Inside a robot's forearm a 15 mm shaft runs within a tube, and both turn at speeds up to about 3,300 rpm. Design the piece that keeps the shaft central in the tube: it holds a sealed ball bearing, 15 x 21 x 4 mm, whose open face is the datum and rests against a shoulder on the shaft. Beyond the bearing the shaft stays 15 mm thick. The tube's bore is drawn, not machined: 23.55 mm, within 0.15 mm. Only its mouth is turned, to a cone that starts 24.55 mm wide and is 2 mm long. The piece is pushed in along with the shaft, in one place more than half a metre deep, where no tool reaches. Two go into each robot, so 600 a year.

A drawn bore is too rough and too variable for a metal fit, so rubber does the centring. The steady is a C45 ring turned from bar, 22.7 mm in diameter and 20 mm long, which clears the tube by about 0.4 mm all round.

Two O-rings of 2.5 mm cord sit in grooves 19.5 mm across, 9 and 15.5 mm from the datum. The bore squeezes them by about 0.5 mm. They centre the piece, turn it with the tube and let it slide in without tools. Two of them, set apart, also keep it from tilting.

The bearing is pressed into a seat of 20.99 mm, 4 mm deep. Behind it a 19 mm step touches only the outer ring. The rest of the bore is 16.5 mm. It clears the shaft by 0.75 mm and leaves 1.5 mm of wall under the grooves.

CAD program (FreeCAD, mm):

```python
"""Inner steady."""

import FreeCAD as App
import Part
from FreeCAD import Vector

TIGHT = 0.01  # interference between the bearing's outer ring and its seat
O_RING_GROOVE = {1.5: (1.25, 2), 2.5: (2, 3.15)}  # by cord: depth, width


def spun(points):
    """A body of revolution about the z axis, from corners (r, z)."""
    corners = [Vector(r, 0, z) for r, z in points]
    half = Part.Face(Part.makePolygon(corners + corners[:1]))
    return half.revolve(Vector(0, 0, 0), Vector(0, 0, 1), 360)


def rod(d, z0, z1, bore):
    return spun([(bore / 2, z0), (d / 2, z0), (d / 2, z1), (bore / 2, z1)])


def o_groove(d, cord, z):
    depth, width = O_RING_GROOVE[cord]
    return d - 2 * depth, z - width / 2, z + width / 2


edge = 0.3
length = 20
outside = 22.7 / 2
seat, shoulder, bore = (21 - TIGHT) / 2, 19 / 2, 16.5 / 2
INNER_RINGS = [(23.5, 2.5, z) for z in (9, 15.5)]
grooves = [o_groove(*ring) for ring in INNER_RINGS]

# The corners (r, z) of the outside and the bore, with every proud edge chamfered
part = spun([
    (outside - edge, 0),
    (outside, edge),
    (outside, length - edge),
    (outside - edge, length),
    (bore + edge, length),
    (bore, length - edge),
    (bore, 5 + edge),
    (bore + edge, 5),
    (shoulder, 5),
    (shoulder, 4 + edge),
    (shoulder + edge, 4),
    (seat, 4),
    (seat, edge),
    (seat + edge, 0),
])
for d, z0, z1 in grooves:
    part = part.cut(rod(d + 8, z0, z1, bore=d))

result = part
Part.show(result)
```
